A tower server's sheet-steel tub is open on its right side, and this part ties the lower and upper edges of the opening together behind the drive bays. Measured from the case's middle plane, the chassis front and the ground, the tub's edge flanges have their inner faces at 84.1 mm and cover heights of 19 to 28.5 and 451.5 to 461 mm. When the server is lifted by its top, 86 N (a quarter of 35 kg) tries to spread them here. The side panel's latch sweeps back to 121 mm from the front, at heights of 252 to 294 mm. Hands need the space forward of 120 mm between heights 60 and 420 mm, and a fan cage starts at 169 mm. We need 40,000 a year, for dry indoor use.

The tie has to join two flanges 423 mm apart while leaving the space in front of it open. I stamp it from 1 mm galvanised steel in a progressive die, as an upright strip with its ends turned forward.

Each end is a 14 mm wide tab that laps its flange by 7 mm in height, enough for a spot weld. The strip stands at 121 to 138 mm from the front. Beside the latch it narrows to start at 128 mm, which leaves about 5 mm or more; at full width it would all but touch.

The tabs sit about 35 mm forward of the strip's centre, so the 86 N pull also bends it. A 14 mm flange along the rear edge stiffens the strip. At the narrow part, taking the ends as pinned, the bending moment is 86 × 34.6 = 2,980 N mm and the stress about 145 MPa, as the L-shaped section also bends sideways. The steel's tensile strength is at least 270 MPa.

The model, in CadQuery:

```python
"""Brace."""

import cadquery as cq

BOTTOM = 17.5
TOP = 462.5
MID = (BOTTOM + TOP) / 2
T = 1
FLOOR = BOTTOM + 2 * T
RIM = 84.6
BAY_DEPTH = 138
BRACE_END = 108

x, y = RIM - T, BAY_DEPTH - T / 2
half = [(136, 52), (BRACE_END, 30), (BRACE_END, FLOOR + 2), (94, FLOOR + 2), (94, 34), (121, 57)]

# Sheet with a square corner, bent at an inside radius of T
flange = (
    cq.Workplane("XY")
    .workplane(offset=52)
    .moveTo(x + T / 2, y - 4)
    .lineTo(x + T / 2, y - 1.5 * T)
    .tangentArcPoint((x - 1.5 * T, y + T / 2), relative=False)
    .lineTo(x - 14, y + T / 2)
    .lineTo(x - 14, y - T / 2)
    .lineTo(x - 1.5 * T, y - T / 2)
    .tangentArcPoint((x - T / 2, y - 1.5 * T), relative=False)
    .lineTo(x - T / 2, y - 4)
    .close()
    .extrude(2 * MID - 2 * 52)
)

web = (
    cq.Workplane("YZ")
    .workplane(offset=x - T / 2)
    .polyline([*half, (121, 215), (128, 225), (128, 291), (121, 301), *[(u, 2 * MID - v) for u, v in half[::-1]]])
    .close()
    .extrude(T)
)

result = flange.union(web)
```
